- Roof over an 800 mm rotor, and base for the engine above it. Product volume: 300 a year, one each.
- Datum: rotor axis; x aft, y to the right.
- Spindle housing: 70 mm body through the plate; four M8 bolts on a 94 mm circle, at 45°.
- Engine bridge: M10 at x 95 and 310, y ±163. Exhaust support: M10 at (305, 245). All five bolts screw into weld nuts DIN 929 under the plate, whose 12.5 mm collars sit in its holes.
- Chain curtain, 500 mm wide: M6 at x 487, y ±75 and ±220.
- Lift hangers, 8 mm thick and 100 mm long: centred at x −182 and 226, y ±321.
- Frame stops, which the deck's edges must meet when raised: y ±400 to ±420, x 148 to 318, as the deck has then swung 33 mm forward. Frame plates stand outside ±420.
- Edge rims, 3 mm thick, close the sides.
- Load: 91 kg in all, 1.2 kN of belt pull between housing and bridge, stones from below.

Every neighbour meets this piece on a flat face or at its edge, so I keep it flat and let the rims stiffen its edges. It is 4 mm S235, laser-cut with all holes in one go. That places the spindle's and the bridge's bolts to each other without a jig.

The sides run at ±412 mm. This covers the blade circle with 12 mm to spare, puts the edge 12 mm under the frame stops from x 148 to 285, and leaves 8 mm inside the frame plates: 3 mm for the rim and 5 mm of clearance.

In front it reaches to x −455, with a flat middle and swept-back sides. Behind x 285 it narrows to 520 mm, so that clippings are led to the 500 mm curtain.

The housing's hole is 70.4 mm and centres it. The bolt holes are 9 mm for M8 and 6.6 mm for M6. The five M10 holes are 12.6 mm, so that the weld nuts' 12.5 mm collars enter them and centre the nuts. The usual 11 mm clearance hole would be 1.5 mm too small for the collars, and the nuts couldn't lie flat. Outer corners are rounded to 6 mm. The plate is welded to rims and hangers, then powder coated.

The part in FreeCAD (millimetres):

```python
"""Deck plate. Its origin lies on the spindle's axis."""

import FreeCAD as App
import Part
from FreeCAD import Vector
from math import cos, radians, sin, tan

DECK_T = 4
DECK_Y = 412
DECK_FRONT = [(-508, DECK_Y), (-518, 285), (-550, 105)]
APRON_X = 420
APRON_Y = 260
DECK_REAR = [(190, DECK_Y), (345, APRON_Y), (APRON_X, APRON_Y)]
SPINDLE_X = -95
HOUSING_D = 70
HOUSING_PCD = 94
BRIDGE_BOLTS = ((0, 215), 163)
PIPE_BOLT = (210, 245)
WELD_NUT_HOLE = 12.6  # takes the 12.5 mm collar of an M10 weld nut
CURTAIN_X = 392
CURTAIN_BOLT_Y = (-220, -75, 75, 220)
CLEAR = {3: 3.4, 4: 4.5, 5: 5.5, 6: 6.6, 8: 9, 10: 11, 12: 13}
LEFT, RIGHT = -1, 1
SIDES = {LEFT: "left", RIGHT: "right"}


def polar(r, angle, about=(0, 0)):
    return about[0] + r * cos(radians(angle)), about[1] + r * sin(radians(angle))


def bolt_circle(d, about=(0, 0)):
    return [polar(d / 2, 45 + 90 * k, about) for k in range(4)]


def less(p, q):
    return p[0] - q[0], p[1] - q[1]


def holes(d, *places):
    return [Part.makeCylinder(d / 2, DECK_T + 2, Vector(x, y, -1)) for x, y in places]


def outline(points, r):
    """A polygon with its corners rounded to r."""
    corners = [Vector(x, y, 0) for x, y in points]
    arcs = []
    for i, p in enumerate(corners):
        u = (corners[i - 1] - p).normalize()
        v = (corners[(i + 1) % len(corners)] - p).normalize()
        half = u.getAngle(v) / 2
        setback = r / tan(half)
        middle = p + (u + v).normalize() * (r / sin(half) - r)
        arcs.append((p + u * setback, middle, p + v * setback))
    edges = []
    for i, (start, middle, end) in enumerate(arcs):
        edges.append(Part.Arc(start, middle, end).toShape())
        edges.append(Part.LineSegment(end, arcs[(i + 1) % len(arcs)][0]).toShape())
    return Part.Face(Part.Wire(edges))


def bridge_bolts():
    return [(x, s * BRIDGE_BOLTS[1]) for x in BRIDGE_BOLTS[0] for s in SIDES]


right = DECK_FRONT[::-1] + DECK_REAR
profile = outline([less(p, (SPINDLE_X, 0)) for p in right + [(x, -y) for x, y in right[::-1]]], 6)
deck = profile.extrude(Vector(0, 0, DECK_T))
deck = deck.cut(
    holes(HOUSING_D + 0.4, (0, 0))
    + holes(CLEAR[8], *bolt_circle(HOUSING_PCD))
    + holes(WELD_NUT_HOLE, *[less(p, (SPINDLE_X, 0)) for p in (*bridge_bolts(), PIPE_BOLT)])
    + holes(CLEAR[6], *[(CURTAIN_X - SPINDLE_X, y) for y in CURTAIN_BOLT_Y])
)

result = deck
Part.show(result)
```
